Design the gear that takes the torque of a small hollow-shaft motor into three planets. Datum: the gear's lower shoulder and the axis; sizes in mm.

- Motor shaft: bore 4, open from −2 downward for at least 10. This bore is the only true centre.
- Drive disc on the motor's face, from −2 to 0, with a square hole 5 across that is not accurately centred.
- Three acetal planets: 25 teeth, module 0.5, 20°, 10.5 from the axis. Their 3 mm faces lie between 0.6 and 4.2 as they float.
- The ratio needs 17 teeth here.
- A thrust washer rests on the top, at 3.8.
- A 2 mm pin stands up from the gear's centre.
- 0.036 N·m at peak, 1,600 rpm, greased.
- 100 a year.

Only the shaft's bore is true, so a long pilot centres the gear. It is 3.97 mm across and reaches 9 mm into the shaft, where it is bonded. At the peak the bond sees 0.036 / 0.00198 = 18 N over about 108 mm², or 0.17 MPa.

A square stem backs it up in the drive disc. It is 4.7 mm across flats in the 5 mm hole, so it cannot pull the gear off centre; retaining compound fills the gap.

The gear is stainless 303, which runs well against acetal. Pilot, blank and bore are turned in one holding, then the square is milled and the 17 teeth are hobbed, 9.5 mm over the tips. The toothed part is 3.8 mm long, up to the washer. A 2.03 mm bore right through takes the pin and leaves nearly 1 mm of wall in the pilot.

The part in CadQuery (millimetres):

```python
"""Input sun gear. z = 0 is the shoulder under the teeth; the pilot centres it in the motor's hollow shaft."""

import math
import cadquery as cq

LEAD_IN = 0.3
MODULE, PRESSURE_ANGLE = 0.5, 20
SUN_TEETH = 17
SUN_OD = MODULE * (SUN_TEETH + 2)
BACKLASH = 0.03  # taken off each tooth
FACE_1 = 3
PIN_HOLE = 2.03
SQUARE = 5
SQUARE_CORNERS = 6.6
SUN_1_FLATS, SUN_1_NOSE = SQUARE - 0.3, 5.4  # only the pilot centres the input sun; retaining compound fills its square
HUB_T = 2
PILOT_D, PILOT_L, SUN_1_SQUARE_L = 3.97, 9, 1.9  # the pilot is bonded over two diameters deep in the motor's shaft
SUN_1_FACE = FACE_1 + 0.8


def polar(radius, angle):
    return (radius * math.cos(math.radians(angle)), radius * math.sin(math.radians(angle)))


def gear_outline(teeth, tip_d, thinning):
    """Involute spur teeth with one tooth on +x; the roots are rounded below the base circle."""
    pitch_r, alpha = MODULE * teeth / 2, math.radians(PRESSURE_ANGLE)
    root_r = pitch_r - 1.25 * MODULE
    base_r = pitch_r * math.cos(alpha)

    def half_angle(r):
        roll = math.acos(min(base_r / r, 1))
        at_pitch = (math.pi * MODULE / 2 - thinning) / (2 * pitch_r)
        return math.degrees(at_pitch + math.tan(alpha) - alpha - math.tan(roll) + roll)

    start_r, tip_r, step = max(base_r, root_r), tip_d / 2, 360 / teeth
    flank_r = start_r + 0.4 * (tip_r - start_r)
    foot, flank, tip = half_angle(start_r), half_angle(flank_r), half_angle(tip_r)
    outline = cq.Workplane("XY").moveTo(*polar(start_r, -foot))
    for middle in (k * step for k in range(teeth)):
        outline = (
            outline
            .threePointArc(polar(flank_r, middle - flank), polar(tip_r, middle - tip))
            .threePointArc(polar(tip_r, middle), polar(tip_r, middle + tip))
            .threePointArc(polar(flank_r, middle + flank), polar(start_r, middle + foot))
            .threePointArc(polar(root_r, middle + step / 2), polar(start_r, middle + step - foot))
        )
    return outline.close()


def spur_gear(teeth, outside, face_width):
    """Teeth on a blank that is chamfered at both ends, so that they slide into mesh."""
    blank = cq.Workplane("XY").circle(outside / 2).extrude(face_width).faces("<Z or >Z").chamfer(LEAD_IN)
    return blank.intersect(gear_outline(teeth, outside + MODULE / 2, BACKLASH).extrude(face_width))


square = (
    cq.Workplane("XY")
    .circle(SQUARE_CORNERS / 2)
    .extrude(-SUN_1_SQUARE_L)
    .faces("<Z")
    .chamfer((SQUARE_CORNERS - SUN_1_NOSE) / 2)
    .intersect(cq.Workplane("XY").rect(SUN_1_FLATS, SUN_1_FLATS).extrude(-SUN_1_SQUARE_L))
)
pilot = cq.Workplane("XY").circle(PILOT_D / 2).extrude(-HUB_T - PILOT_L).faces("<Z").chamfer(LEAD_IN)

result = (
    square
    .union(pilot)
    .union(spur_gear(SUN_TEETH, SUN_OD, SUN_1_FACE))
    .faces(">Z")
    .workplane(origin=(0, 0, 0))
    .hole(PIN_HOLE)
    .faces("<Z or >Z")
    .edges("%CIRCLE")
    .filter(lambda e: abs(e.Length() - math.pi * PIN_HOLE) < 1e-4)
    .chamfer(LEAD_IN)
)
```
